Six capillaries must be led to a turning, grooved seal disc in a 500 bar valve. Heights are forward of this part's rear face; angles anticlockwise from the right, seen from the front.
- Six 10-32 UNF coned ports for 1/16 inch tube; passages 0.6 mm or more.
- Disc face 0.7 mm behind the rear face, pressed on with 2,750 N. Its grooves, 1 mm wide on a 5 mm circle, join 0-60, 120-180 and 240-300°, then turn 60° anticlockwise. The outlet, at 0°, must always meet a groove, but only one at rest.
- The disc's drive holes begin 4.45 mm from the axis.
- Around the disc, the rear face seats on a flat ring, 44 mm outside and 16.8 mm inside.
- On a 35.8 mm circle: M4 screws at 90, 205, 335°, heads 7 x 4 mm, seated at 7.3; 3 mm pins at 0, 180°, 4 high.
- Central M4 plug, 7.1 long, 5.3 x 2 mm head, flush.
- Leaks, also from a hole 10.4 mm from the axis at 270°, must leave at the bottom.
- Within 50 mm; 500 a year.

The sealing land is kept to 7.5 mm, so 500 bar lifts it with 2,210 N against 2,750. It stands 0.7 mm proud for lapping and stays 0.7 mm inside the drive holes. A 0.008 mm crown spreads the load inwards from its rim.

Ports lean 30° and enter square to a cone, which leaves room for the fittings. The 0.75 mm bores are 4.65 mm long, short enough to drill in a jig.

A plain outlet hole would be shut from about 20 to 40° of the turn. Tails 13° long and 0.4 mm deep on both sides keep it open, with 1 mm of land to the next groove at rest.

The part is turned from 316L, drilled and milled, then electropolished, lapped and DLC coated against wear and salt. At 44 mm across, 0.4 mm of wall remains outside the screw counterbores.

One pin enters a hole and the other a radial slot, which takes up their spacing. A slot 2 mm wide drains the rear face downwards.

CAD program (build123d, mm):

```python
"""Stator. z points to the front; z = 0 is the flat front face around the cone, 11.3 forward of the rear face."""

from math import cos, radians, sin, tan
from build123d import *

VALVE_D = 44
RIM_T = 9.5
NECK_D, STATOR_T = 42, 11.3  # the neck is the floor of the groove behind the rim
RIM_EDGE = 0.15  # small, as the counterbores come close to the rim
CONE_TOP_D, CONE_H = 15, 3.3
LAND_D, LAND_H = 7.5, 0.7  # lapped sealing land
LAND_CROWN = 0.008  # pressed into the rotor seal, it shares the load between the land's rim and the webs between the grooves
DRAIN_W, DRAIN_DEPTH, DRAIN_FROM = 2, 0.8, 7  # leads leaks out at the underside
PORTS, PORT_TILT = 6, 30
PORT_THREAD = 4.83
PORT_CORE = 4.1
PORT_MOUTH = 5.5
PORT_THREAD_L, PORT_CORE_L = 5.5, 6.7  # the thread ends 2.5 above the seat's tip, so that a nut drives even a short ferrule home
SEAT_D, SEAT_ANGLE = 2.6, 40
PILOT_D, PILOT_FLOOR = 1.65, 11.1  # the tube's pocket
BORE = 0.75
PORT_CIRCLE = 5  # where the bores end on the land
PLUG_D, PLUG_PLAY = 5.3, 0.1
PLUG_HEAD = 2
PLUG_THREAD = 4
CENTRE_CORE, CENTRE_TAPPED, CENTRE_DRILLED = 3.3, 8.2, 10.3  # from the top of the cone
SCREW_CIRCLE, SCREW_ANGLES = 35.8, (90, 205, 335)
SCREW_HEAD_H = 4
COUNTERBORE_D, CLEAR_D = 7.4, 4.5
DOWEL_D = 3
DOWEL_ANGLES = (0, 180)  # on the screw circle
DOWEL_SOCKET_DEPTH = 4.5  # in the stator
DOWEL_SLOT_L = 3.5  # the stator's second socket is a slot, which takes up the pins' spacing
SLIP = 0.03
STROKE = 360 / PORTS
GROOVE_W = 1
TAIL_ARC, TAIL_DEPTH = 13, 0.4
OUTLET_ANGLE = 0
CONE_BASE_D = CONE_TOP_D + 2 * CONE_H / tan(radians(PORT_TILT))
CROWN_R = LAND_D**2 / (8 * LAND_CROWN)
SEAT_END = PORT_CORE_L + (SEAT_D - PILOT_D) / 2 / tan(radians(SEAT_ANGLE / 2))
LAND_AT = STATOR_T + LAND_H
CROWN_AT = LAND_AT + LAND_CROWN
PORT_L = ((CONE_BASE_D - PORT_CIRCLE) / 2 * tan(radians(PORT_TILT)) + LAND_AT) * cos(radians(PORT_TILT))
PORT_MOUTHS = [Rot(0, 0, k * STROKE) * Pos(PORT_CIRCLE / 2, 0, -LAND_AT) * Rot(0, PORT_TILT, 0) * Pos(0, 0, PORT_L) for k in range(PORTS)]
UP = (Align.CENTER, Align.CENTER, Align.MIN)


def on_circle(d, angles, z=0):
    return [(d / 2 * cos(radians(a)), d / 2 * sin(radians(a)), z) for a in angles]


def turned(*corners):
    """A round body from the (diameter, z) corners of its section."""
    with BuildPart(mode=Mode.PRIVATE) as body:
        with BuildSketch(Plane.XZ):
            Polygon(*[(d / 2, z) for d, z in corners], align=None)
        revolve(axis=Axis.Z)
    return body.part


def rims(part, d):
    """The round edges of that diameter, from the rear to the front."""
    return part.edges().filter_by(GeomType.CIRCLE).filter_by(lambda e: abs(2 * e.radius - d) < 0.001).sort_by(Axis.Z)


def port():
    """Thread, ferrule seat, tube pilot and bore, down from the mouth at z = 0."""
    return turned((0, 1), (PORT_MOUTH, 1), (PORT_MOUTH, 0), (PORT_THREAD, (PORT_THREAD - PORT_MOUTH) / 2), (PORT_THREAD, -PORT_THREAD_L),
                  (PORT_CORE, -PORT_THREAD_L), (PORT_CORE, -PORT_CORE_L), (SEAT_D, -PORT_CORE_L), (PILOT_D, -SEAT_END),
                  (PILOT_D, -PILOT_FLOOR), (BORE, -PILOT_FLOOR), (BORE, -PORT_L - BORE), (0, -PORT_L - BORE))


def groove(middle, arc, depth):
    """What a ball cutter takes out of the face at z = 0, along an arc of the port circle."""
    ends = on_circle(PORT_CIRCLE, (0, arc))
    with BuildPart(mode=Mode.PRIVATE) as cut:
        with BuildSketch(Plane.XZ):
            with Locations((PORT_CIRCLE / 2, GROOVE_W / 2)):
                SlotCenterToCenter(GROOVE_W, GROOVE_W, rotation=90)
        revolve(axis=Axis.Z, revolution_arc=arc)
        with Locations(*ends):
            Cylinder(GROOVE_W / 2, GROOVE_W, align=UP)
            Sphere(GROOVE_W / 2)
    return Location((0, 0, GROOVE_W / 2 - depth), (0, 0, middle - arc / 2)) * cut.part


with BuildPart() as stator:
    add(turned((0, CONE_H), (CONE_TOP_D, CONE_H), (CONE_BASE_D, 0), (VALVE_D, 0), (VALVE_D, -RIM_T), (NECK_D, -RIM_T),
               (NECK_D, -STATOR_T), (LAND_D + 2 * LAND_H, -STATOR_T), (LAND_D - 2 * LAND_CROWN, -CROWN_AT), (0, -CROWN_AT)))
    chamfer(rims(stator, VALVE_D), RIM_EDGE)
    with Locations((0, 0, CROWN_R - CROWN_AT)):
        Sphere(CROWN_R, mode=Mode.INTERSECT)
    with Locations(Location((0, 0, -LAND_AT), (180, 0, 0))):
        add(groove(OUTLET_ANGLE, 2 * TAIL_ARC, TAIL_DEPTH), mode=Mode.SUBTRACT)
    with Locations(*PORT_MOUTHS):
        add(port(), mode=Mode.SUBTRACT)
    with Locations((0, 0, CONE_H)):
        CounterBoreHole(PLUG_THREAD / 2, (PLUG_D + PLUG_PLAY) / 2, PLUG_HEAD, CENTRE_TAPPED)
        Hole(CENTRE_CORE / 2, CENTRE_DRILLED)
    with Locations(*on_circle(SCREW_CIRCLE, SCREW_ANGLES)):
        CounterBoreHole(CLEAR_D / 2, COUNTERBORE_D / 2, SCREW_HEAD_H)
    hole, slot = on_circle(SCREW_CIRCLE, DOWEL_ANGLES)
    with BuildSketch(Plane.XY.offset(-STATOR_T)):
        with Locations(hole):
            Circle((DOWEL_D + SLIP) / 2)
        with Locations(slot):
            SlotOverall(DOWEL_SLOT_L, DOWEL_D + SLIP)
    extrude(amount=DOWEL_SOCKET_DEPTH, mode=Mode.SUBTRACT)
    with BuildSketch(Plane.XY.offset(-STATOR_T)):
        SlotArc(Edge.make_line((0, -DRAIN_FROM), (0, -VALVE_D / 2)), DRAIN_W)
    extrude(amount=DRAIN_DEPTH, mode=Mode.SUBTRACT)

result = stator.part
```
